Lower half of a drone's slide-out battery case. y from the nose face, z from the underside, x from the centreline, mm.
- Holds two lithium pouches, 34 x 60 x 8, stacked from z 0.9, y 12 to 72. Their front 3 is a soft sealed edge that must bear nothing.
- Holds an upright board, 34.4 x 17 x 0.8, at y 7.2. Its sockets open in the nose: 12 x 6 at x 0 and 5.75 x 9.9 at x -12, both centred on z 9.6.
- The lid is welded on at z 9.6.
- The bay is 37.5 wide as far as y 47, 37.0 at the nose. Behind y 47 it is at least as wide as its tail opening, which is 46.4 wide, with a catch on each side at y 73.6, from x ±23.2 outward.
- One hand releases and draws it, with about 4 N a side. Squeezing must never press the cells.
- It must not feed a fire. 30,000 a year.

Polypropylene bends repeatedly without cracking and can be welded, and a V0 grade rated at 0.9 mm or thinner does not keep a flame, so case and latches can be one moulding with 0.9 mm walls. The case is 36.8 mm wide for the bay.

A latch stands 2.4 mm outside each side wall, so a hard squeeze ends on the case and not on a cell. Its arm is 2.1 mm thick, 8.3 mm high and free from y 58. The barb overlaps the catch by 0.9 mm. To bend the arm that far at the barb, 15.3 mm out, a finger 21.3 mm out needs 6EI·δ / (a²(3L - a)) = 6 x 1,300 x 6.4 x 0.87 / (234 x 48.6) = 3.8 N. Ridges and a lip at the tail let the same fingers pull.

Inside, a low bulkhead meets the lower cell's front face under its sealed edge. Ribs stop the cells behind and form slots for the board. Small tabs line up the lid for welding.

A flat rim gives an ultrasonic weld nothing to melt first, and polypropylene's melt freezes before it spreads from a pointed ridge. So the rim has a shear joint: a step inside it, 0.4 mm wide and 1.5 mm deep, down which the lid's edge melts its way. That edge is asked of the lid's designer: 0.6 mm thick, flush with the lid's inside, and 1 mm long. It overlaps the tray's wall by 0.2 mm, and the 0.2 x 1 mm that melts has 0.4 x 0.5 mm of room below the edge, clear of the cells. The welding nest must hold the thin walls from outside, or they spread; beside the latches it needs a blade in their 2.4 mm gap. Polypropylene damps ultrasound, and the horn presses 9.6 mm above the rim, so the first parts must be welded and pulled apart before the run.

The part in FreeCAD (millimetres):

```python
"""Battery tray, built in its place in the drone: the nose face is at y -5, the underside at z 4.95, and +x is the left."""

import math
import FreeCAD as App
import Part
from FreeCAD import Vector

WALL = 0.9  # thin, for a take-off mass under 250 g
RIB = 0.9  # at its tip
RIB_DRAFT = 0.6
SHUT = 3  # lean of an opening's edge where the mould's halves shut on each other
BELLY = 4
PACK_FRONT = -5
PACK_TAIL = 78.5
PACK_WIDTH = 36.8
PACK_HEIGHT = 19.2
PACK_CORNER = 2
PACK_Z = BELLY + WALL + 0.05
PACK_SPLIT = PACK_Z + PACK_HEIGHT / 2
WELD_STEP, WELD_DEPTH = 0.4, 1.5  # the shear joint inside the rim: the lid's edge, 0.6 thick, melts 1 down it, and the melt lies below
CELL, CELL_Y, CELL_Z = (34, 60, 8), 37, PACK_Z + WALL  # with room for swelling above, and ahead for the balance socket's pins
CELL_SEAL = (30, 3, 0.8)
CELL_FRONT, CELL_REAR = CELL_Y - CELL[1] / 2 + CELL_SEAL[1], CELL_Y + CELL[1] / 2
LATCH_ROOT, LATCH_GAP, LATCH_THICK, LATCH_HEIGHT = 53, 2.4, 2.1, 8.3
LATCH_X = PACK_WIDTH / 2 + LATCH_GAP + LATCH_THICK
BARB_Y = 68.3
BARB = 1.2
BARB_HEIGHT = 3.4
GRIP_RIDGES, GRIP, GRIP_LIP = (73.2, 75.4), 2, 2.8
GUARD_BOARD, GUARD_Y = (34.4, 17, 0.8), 2.2
GUARD_BACK = GUARD_Y + GUARD_BOARD[2]
BALANCE = (5.75, 9.9, 7)
BALANCE_X = -12
SOCKET = (12, 6)


def slope(degrees):
    return math.tan(math.radians(degrees))


def rect(x0, x1, y0, y1, r=0):
    """Corners (x, y, radius) of a rectangle."""
    return [(x0, y0, r), (x1, y0, r), (x1, y1, r), (x0, y1, r)]


def both(*solids):
    """These and their twins on the right."""
    return [*solids, *(s.mirror(Vector(0, 0, 0), Vector(1, 0, 0)) for s in solids)]


def outline(corners, z, inset=0.0):
    """The closed line at height z through rounded corners, anticlockwise, moved in by inset."""
    points = [Vector(x, y, z) for x, y, _ in corners]
    ways = [(b - a).normalize() for a, b in zip(points, points[1:] + points[:1])]
    bends, edges = [], []
    for k, (point, (_, _, r)) in enumerate(zip(points, corners)):
        a, b = ways[k - 1], ways[k]
        half = math.atan2(a.cross(b).z, a.dot(b)) / 2
        inward = Vector(-(a + b).y, (a + b).x, 0).normalize()
        corner = point + inward * (inset / math.cos(half))
        r = r and max(r - inset * math.copysign(1, half), 0.3)
        reach = r * math.tan(abs(half))
        bends.append((corner - a * reach, corner + inward * math.copysign(r / math.cos(half) - r, half), corner + b * reach))
    for bend, following in zip(bends, bends[1:] + bends[:1]):
        if (bend[0] - bend[2]).Length > 1e-6:
            edges.append(Part.Arc(*bend).toShape())
        if (bend[2] - following[0]).Length > 1e-6:
            edges.append(Part.LineSegment(bend[2], following[0]).toShape())
    return Part.Wire(edges)


def inside(profile, wall):
    """A cup's profile (z, inset) from rim to floor, moved in by wall; it runs 1 past the rim."""
    if not wall:
        return profile
    leans = [math.atan2(b[1] - a[1], a[0] - b[0]) for a, b in zip(profile, profile[1:])] + [math.pi / 2]
    moved = [(profile[0][0] + 1, profile[0][1] + wall / math.cos(leans[0]) - math.tan(leans[0]))]
    for (z, inset), p, q in zip(profile[1:], leans, leans[1:]):
        mitre = wall / math.cos((q - p) / 2)
        moved.append((z + mitre * math.sin((p + q) / 2), inset + mitre * math.cos((p + q) / 2)))
    return moved


def skin(corners, profile, wall=0.0):
    """A body on that plan with that profile, or the room inside its wall."""
    return Part.makeLoft([outline(corners, z, inset) for z, inset in inside(profile, wall)], True, True)


def cup(rim, floor, *edge, draft):
    """A drafted profile from rim down to floor; edge: (short of the floor, inset) for each break of its rounded edge."""
    lean = (rim - floor - edge[0][0]) * slope(draft)
    return [(rim, 0), *((floor + short, lean + inset) for short, inset in edge)]


def rib(corners, tip, root, draft=RIB_DRAFT):
    """A rib or pocket with that plan at its tip, growing toward its root."""
    return skin(corners, [(tip, 0), (root, -abs(root - tip) * slope(draft))])


def pack_body(floor, wall=0.0):
    plan = rect(-PACK_WIDTH / 2, PACK_WIDTH / 2, PACK_FRONT, PACK_TAIL, PACK_CORNER)
    return skin(plan, cup(PACK_SPLIT, floor, (1.3, 0), (0, 1.3), draft=RIB_DRAFT), wall)


def weld_step():
    """The room inside the tray's rim, wider than the case's by the shear joint's step."""
    edge = WALL - WELD_STEP
    plan = rect(edge - PACK_WIDTH / 2, PACK_WIDTH / 2 - edge, PACK_FRONT + edge, PACK_TAIL - edge, PACK_CORNER - edge)
    return rib(plan, PACK_SPLIT - WELD_DEPTH, PACK_SPLIT + 1)


def socket_notches():
    """The openings for the blade socket and the balance socket."""
    return [rib(rect(x - wide / 2 - 0.1, x + wide / 2 + 0.1, PACK_FRONT - 0.5, PACK_FRONT + 2), PACK_SPLIT - (high / 2 + 0.1), PACK_SPLIT + 1, SHUT)
            for x, wide, high in ((0, *SOCKET), (BALANCE_X, *BALANCE[:2]))]


def latch():
    """The left latch: its cored root on the case, the springy arm, a ridged pad with a lip to pull on, and the barb."""
    wall, inner, bottom = PACK_WIDTH / 2 - WALL / 2, LATCH_X - LATCH_THICK, PACK_SPLIT - LATCH_HEIGHT
    pad = [(LATCH_X + dx, y + dy, 0) for y in GRIP_RIDGES for dx, dy in ((GRIP - 1, -0.8), (GRIP, -0.4), (GRIP, 0.4), (GRIP - 1, 0.8))]
    lip = [(LATCH_X + GRIP - 1, PACK_TAIL - 1.6, 0), (LATCH_X + GRIP_LIP, PACK_TAIL - 1.3, 0), (LATCH_X + GRIP_LIP, PACK_TAIL, 0.5), (inner, PACK_TAIL, 0.5)]
    plan = [(wall, LATCH_ROOT - 9.5, 0), (LATCH_X, LATCH_ROOT - 5, 0), (LATCH_X, pad[0][1], 0), *pad, *lip, (inner, LATCH_ROOT, 0.8), (wall, LATCH_ROOT, 0)]
    barb = [(LATCH_X - 0.5, BARB_Y - 4.5, 0), (LATCH_X + BARB, BARB_Y - 0.6, 0), (LATCH_X + BARB, BARB_Y, 0), (LATCH_X - 0.5, BARB_Y, 0)]
    arm = skin(plan, cup(PACK_SPLIT, bottom, (0, 0), draft=0.5))
    arm = arm.fuse(skin(barb, cup(PACK_SPLIT, PACK_SPLIT - BARB_HEIGHT, (0, 0), draft=0.5))).removeSplitter()
    return arm.cut(rib(rect(wall - 1, inner - 0.1, LATCH_ROOT - 5, LATCH_ROOT - 1.6), PACK_SPLIT, bottom))


def make_tray(floor):
    inner = PACK_WIDTH / 2 - WALL
    case = pack_body(floor).cut([pack_body(floor, WALL), *socket_notches()])
    ribs = [rib(rect(inner - 1.3, inner + 2, y, y + RIB), PACK_SPLIT - 2, floor, 0.5) for y in (GUARD_Y - 0.1 - RIB, GUARD_BACK + 0.1)]  # the board's slots
    ribs += [rib(rect(CELL_SEAL[0] / 2 + 0.4, inner + 2, CELL_FRONT - 1.3, CELL_FRONT - 0.1), PACK_SPLIT - 1, floor, 0.5)]  # the cells' stops: at their front corners, and behind
    ribs += [rib(rect(8, inner + 2, CELL_REAR + 0.4, CELL_REAR + 0.4 + RIB), PACK_SPLIT - 2, floor)]
    seal = CELL_Z + CELL[2] / 2 - (CELL_SEAL[2] / 2 + 0.4)
    bulkhead = rib(rect(-inner, inner, CELL_FRONT - 1.3, CELL_FRONT - 0.1), seal, floor, 0.5)  # it bears a cell's front face, beside the sealed edge
    room = pack_body(floor, WALL / 2)
    case = case.fuse([r.common(room) for r in (bulkhead, *both(*ribs))]).removeSplitter()
    case = case.cut(weld_step())  # ahead of the tabs, which stand in this room
    case = case.fuse(both(latch())).removeSplitter()
    tabs = [rib(rect(inner - 0.9, inner - 0.03, y - 1.5, y + 1.5), PACK_SPLIT + 1.5, floor + 0.7, 0.5)
            for y in (-1, CELL_REAR + 5.5)]  # tabs that line up the halves, clear of the cells
    return case.fuse(both(*tabs)).removeSplitter()


result = make_tray(PACK_Z)
Part.show(result)
```
